Hold the rear end of a 0.6 kg battery pack under a robot's deck, against its own weight whichever way the robot is tilted, yet come off without tools when the pack is changed. With the datum at the middle of the pack's underside, the pack is 115 × 46 × 43.5 mm, made of two rows of five upright 23 mm cells; it stands on a 3 mm plate with 3.5 mm holes at (−62.3, −20) and (−62.3, −3), under a deck 48 mm above that plate, which at this end covers only what lies beyond y = −0.7 toward +y, and beside a frame member at y = 23.3, and its two leads leave the rear face at y = −7.5, z = 32. A 6.35 mm post stands at (−72, 6.8), and the clip must draw back 9 mm and then out toward −y past it; 300 are needed a year, for indoor use.

A cup round the pack's outer rear corner holds it backwards, outwards and upwards in one piece; the frame member holds it inwards. The pocket follows the round cells with 0.3 mm of play. Its lips reach nearly 8 mm along the pack, and a 3.6 mm roof lies over it. At 47.4 mm high it passes under the deck with 0.6 mm to spare.

For tool-free removal, knurled M3 screws come up through the plate into brass inserts, which stand repeated use better than threads in plastic. The rear wall is 9 mm thick, which leaves 2.5 mm each side of the 4 mm insert holes.

The clip ends at y = 2, so it slides past the post with 1.6 mm clear. A 12 mm slot, open at the top and just outside the deck's edge, lets the leads lift out.

PETG printing suits 300 a year and a wall this thick, which would sink in a mould. It prints on its back wall.

The model, in CadQuery:

```python
"""Rear battery clip."""

import cadquery as cq

CELL = 48
HALF = CELL / 2
M3_CLEAR = 3.4
INSERT = (4, 4)
BATTERY = (115, 46, 43.5)
BATTERY_CELL = 23
CLIP_LIP, CLIP_LEAD = 8, (-7.5, 32)
CLIP_WALL, CLIP_SPAN, CLIP_SCREWS = {-1: 9, 1: 7}, {-1: (-26, 2), 1: (-26, 11)}, {-1: (-20, -3), 1: (-18, 4)}  # rear and front; the rear clip comes off past the deck's post


def clip_screws(end, pack=(0, 0)):
    return [(pack[0] + end * (BATTERY[0] / 2 + 0.3 + CLIP_WALL[end] / 2), pack[1] + y) for y in CLIP_SCREWS[end]]


def battery_outline(play=0):
    return (
        cq.Sketch()
        .rect(BATTERY[0] - BATTERY_CELL, BATTERY[1] - 3 + 2 * play)
        .rect(BATTERY[0] - 3 + 2 * play, BATTERY[1] - BATTERY_CELL)
        .rarray(BATTERY_CELL, BATTERY_CELL, 5, 2)
        .circle(BATTERY_CELL / 2 + play)
        .reset()
        .clean()
    )


end = -1

outer, inner = CLIP_SPAN[end]
battery = cq.Workplane("XY").placeSketch(battery_outline(0.3)).extrude(BATTERY[2] + 0.3)
screws = cq.Workplane("XY").pushPoints(clip_screws(end)).circle(M3_CLEAR / 2).extrude(10)
inserts = cq.Workplane("XY").pushPoints(clip_screws(end)).circle(INSERT[0] / 2).extrude(INSERT[1])
leads = (
    cq.Workplane("YZ")
    .workplane(offset=-BATTERY[0] / 2)
    .center(CLIP_LEAD[0], CLIP_LEAD[1] + HALF / 2)
    .slot2D(HALF + 12, 12, 90)  # open at the top, so that the leads lift out
    .extrude(15, both=True)
)

result = (
    cq.Workplane("XY")
    .center(end * (BATTERY[0] / 2 + 0.3 + (CLIP_WALL[end] - CLIP_LIP) / 2), (outer + inner) / 2)
    .box(CLIP_WALL[end] + CLIP_LIP, inner - outer, CELL - 0.6, centered=(True, True, False))
    .cut(battery)
    .cut(screws)
    .cut(inserts)
    .cut(leads)
)
```
